A roof is needed ahead of a mower's electrical box, to shelter the leads and the fuel tank's rear half from rain and branches. 300 a year.

The datum is the middle of the box's upper front edge; sizes are forward, then to the side.
- The roof lies on a bracket that slopes 3 degrees down to the front. The bracket has M6 threads at (131, ±281), (43, ±281) and (14, ±119), and at (14, ±60) for a work lamp that stands on the roof. The lamp's lead comes up at (38, 132 right).
- The box is 686 mm wide.
- The tank is 344 mm wide. Its top rises to 17 mm below the datum.
- The filler cap, 54 mm across, at (152, 50 left), rises above the roof. So does the vent at (142, 78 right), 22 mm across. The gauge at (140, 104 left), 30 mm across, stays just below the roof. All must stay in reach.
- A branch may press on the front edge with 200 N.

The filler has to stay open and the leads covered, so the roof is a U. It reaches 210 mm forward at the sides and 120 mm in the middle, round a notch 354 mm wide. The notch clears cap and gauge by 5 mm. At its edge the sloping roof is still 11 mm above the raised tank.

It is 2 mm S235, laser cut and folded. Each side has a skirt 20 mm deep, level with the box's side, which stiffens the edge and sheds water outward. The skirts end 48 mm short of the box.

A branch's 200 N acts up to 79 mm ahead of the front bolts: 16 N m on a strip 162 mm wide, of which the bolt hole leaves 155 mm. Even without its skirt, that is 153 MPa.

The roof is clamped between bracket and lamp, so the lamp doesn't load the thin sheet. Its lead passes through a 12 mm hole with a grommet. Two pressed-in M6 nuts are spare fixings.

The model, in build123d:

```python
"""Canopy."""

from build123d import *

SIDES = (-1, 1)  # left, right
LOW = (Align.CENTER, Align.CENTER, Align.MIN)
CLEAR = {3: 3.4, 4: 4.5, 5: 5.5, 6: 6.6, 8: 9, 10: 10.5, 12: 12.5}  # clearance holes
CLINCH_HOLE = 8.7
EDGE_BREAK = 0.3  # on the open edges of plates too long for the tumbler: brushed on by hand after the laser
THIN = 2
BOX_Y = 343
CANOPY_L = 210
CANOPY_NOTCH = (120, 177)
CANOPY_SKIRT = (48, 20)
CANOPY_BOLTS = [(x, s * y) for x, y in ((-131, 281), (-43, 281), (-14, 119)) for s in SIDES]
LAMP_BOLTS = [(-14, s * 60) for s in SIDES]
CANOPY_SCREWS = [(-54, s * 172) for s in SIDES]  # spare M6 fixings, blanked by bolts
LAMP_GROMMET = (-38, 132)
LAMP_GROMMET_D = 12


def holes(d, points, z0, z1):
    """Holes along z."""
    with Locations(*[(x, y, z0) for x, y in points]):
        Cylinder(d / 2, z1 - z0, align=LOW, mode=Mode.SUBTRACT)


def outline(points, plane=Plane.XY):
    """A face through the points; a third number rounds that corner."""
    with BuildSketch(plane) as sketch:
        with BuildLine():
            Polyline(*[p[:2] for p in points], close=True)
        make_face()
        for p in points:
            if len(p) > 2:
                fillet(sketch.vertices().sort_by_distance((*p[:2], 0))[0], p[2])
    return sketch.sketch


def bent(points, t, plane, r=None):
    """The section of sheet t thick that runs through the points, bent with an inside radius r (t if left out)."""
    ways = [(Vector(b) - Vector(a)).normalized() for a, b in zip(points, points[1:])]
    r, faces = r or t, []
    for side in (1, -1):
        faces.append([])
        for p, u, v in zip(points, ways[:1] + ways, ways + ways[-1:]):
            shift = Vector(-u.Y - v.Y, u.X + v.X) * (side * t / 2 / (1 + u.dot(v)))
            turn = u.cross(v).Z * side
            faces[-1].append((p[0] + shift.X, p[1] + shift.Y, *([r if turn > 0 else r + t] if abs(turn) > 1e-6 else [])))
    return outline(faces[0] + faces[1][::-1], plane)


def break_edges(part, t, size, welded=()):
    """Chamfers the cut outline of a plate t thick on both faces; size 0 leaves it as it comes off the laser."""
    if size:
        narrow = part.faces().filter_by(lambda face: 2 * face.area / face.outer_wire().length < t)
        broad = part.faces().filter_by(GeomType.PLANE) - narrow
        cut = narrow.edges() - ShapeList(welded)
        chamfer([edge for face in broad for edge in face.outer_wire().edges() if edge in cut], size)


brushed = EDGE_BREAK

edge, (notch_x, notch_y), (skirt_x, skirt_h) = BOX_Y - 2 * THIN, CANOPY_NOTCH, CANOPY_SKIRT
half = [(-1, edge - 8, 4), (-skirt_x, edge - 8, 2), (-skirt_x, edge), (-CANOPY_L, edge), (-CANOPY_L, notch_y, 14), (-notch_x, notch_y, 14)]
with BuildPart() as part:
    extrude(outline(half + [(p[0], -p[1], *p[2:]) for p in half[::-1]]), THIN, dir=(0, 0, 1))
    for s in SIDES:
        points = [(s * (edge - 4), THIN / 2), (s * (BOX_Y - THIN / 2), THIN / 2), (s * (BOX_Y - THIN / 2), THIN - skirt_h)]
        extrude(bent(points, THIN, Plane.YZ.offset(-CANOPY_L)), CANOPY_L - skirt_x, dir=(1, 0, 0))
    holes(CLEAR[6], CANOPY_BOLTS + LAMP_BOLTS, 0, THIN)
    holes(CLINCH_HOLE, CANOPY_SCREWS, 0, THIN)
    holes(LAMP_GROMMET_D, [LAMP_GROMMET], 0, THIN)
    break_edges(part, THIN, brushed)

result = part.part
```
